- Encloses the tail of the motor in a robot arm's shoulder, and carries the cable's fitting. The datum is the outer face of the bearing cap that it stands on, and the joint's axis.
- Cap: six M4 threads, 10 mm deep, on a 102 mm circle round a 73 mm opening. The heads of its own eight M8 screws lie flush in 14 mm counterbores on a 124 mm circle.
- Motor: up to 68 mm across, standing out 55 mm. Sockets on its tail reach 71 mm.
- The cover turns with the arm, 95° each way, while the motor stands still. A 5.5 mm and a 3 mm lead must lie between them in one loose turn.
- The cable enters on the axis through a fitting with an M20 × 1.5 thread.
- Rain, dust and knocks.
- 20 a year.

The leads set the inside. A 90 mm bore lets the loose turn lie near the wall, round the sockets on the motor's tail. The end wall begins 79 mm up, 8 mm beyond the sockets. It is 9 mm thick, which gives the fitting six turns of thread.

A cup like this is turned from 6061 bar; at 20 a year a casting would not repay its pattern. It is 88 mm high and 114 mm across, with a foot of 122 mm that widens the sealing face between the heads of the cap's own screws.

Screws through the full height would be nearly 100 mm long. I sink the heads 56 mm, so M4 × 40 screws do. Six open flutes, 13 mm wide, lead down to them. A key goes straight in, and water and dirt fall out. The price is a wall of only 1.5 mm at the bottom of each flute, where it carries no screw load. The outside is painted and the threads are masked.

The part in CadQuery (millimetres):

```python
"""Shoulder cover. z runs outward along the joint's axis from the middle of the joint; the cap's outer face lies at z = 125."""

import cadquery as cq

CLEAR = {3: 3.4, 4: 4.5, 5: 5.5, 6: 6.6, 8: 9, 10: 11}  # ISO 273 medium
COUNTERBORE = {3: 6.5, 4: 8.5, 5: 9.5, 6: 11, 8: 14}
LEAD_IN = 0.5
MOTOR_400 = ((62, 52), (68, 62), (62, 24), (40, 10))  # gearhead, motor, brake, encoder: size, length
EAR_GAP = 2
SEAL_T = 5
DRUM_WALL = 9
PLATE_WEB = 5
COVER_TOP = 9
COVER_FLUTE = 13
CABLE_ROOM = 24

# The shoulder joint
half, m, length = 60, 6, 53
bearing_t, ear_t, idle_t = 10, 20, 43
cover, cover_bore = 114, 90
cover_screw = 40

# Heights along the joint's axis
top = half - m - 1
bearing = top - SEAL_T - 1 - bearing_t
spline = bearing - 2 - length
floor = spline - DRUM_WALL - PLATE_WEB
cap = half + EAR_GAP + ear_t
tail = sum(size[1] for size in MOTOR_400) - floor
cover_z = tail + CABLE_ROOM + COVER_TOP
foot, ceiling = cap + idle_t, cover_z - COVER_TOP

cover_bolts = (cover + cover_bore) / 2
sunk = cover_z - foot - (cover_screw - 8)  # how deep the heads of the cover's screws lie

bore_r, cover_r = cover_bore / 2, cover / 2
flange_r = cover_r + 4

body = (
    cq.Workplane("XZ")
    .polyline([
        (bore_r, foot + LEAD_IN), (bore_r + LEAD_IN, foot),
        (flange_r - LEAD_IN, foot), (flange_r, foot + LEAD_IN),
        (flange_r, foot + 5), (flange_r - 1, foot + 6),
        (cover_r, foot + 6),
        (cover_r, cover_z - LEAD_IN), (cover_r - LEAD_IN, cover_z),
        (0, cover_z), (0, ceiling), (bore_r, ceiling),
    ])
    .close()
    .revolve(360, (0, 0), (0, 1))
)

outer_face = cq.Workplane("XY", origin=(0, 0, cover_z))

result = (
    body
    .copyWorkplane(outer_face)
    .hole(20)  # M20 x 1.5 for the hose fitting
    .copyWorkplane(outer_face)
    .polarArray(cover_bolts / 2, 0, 360, 6)
    .cboreHole(CLEAR[4], COUNTERBORE[4], sunk)
    .copyWorkplane(outer_face)
    .polarArray((cover_bolts - COUNTERBORE[4] - LEAD_IN) / 2 + COVER_FLUTE, 0, 360, 6)
    .slot2D(2 * COVER_FLUTE, COVER_FLUTE)
    .cutBlind(-sunk)
)
```
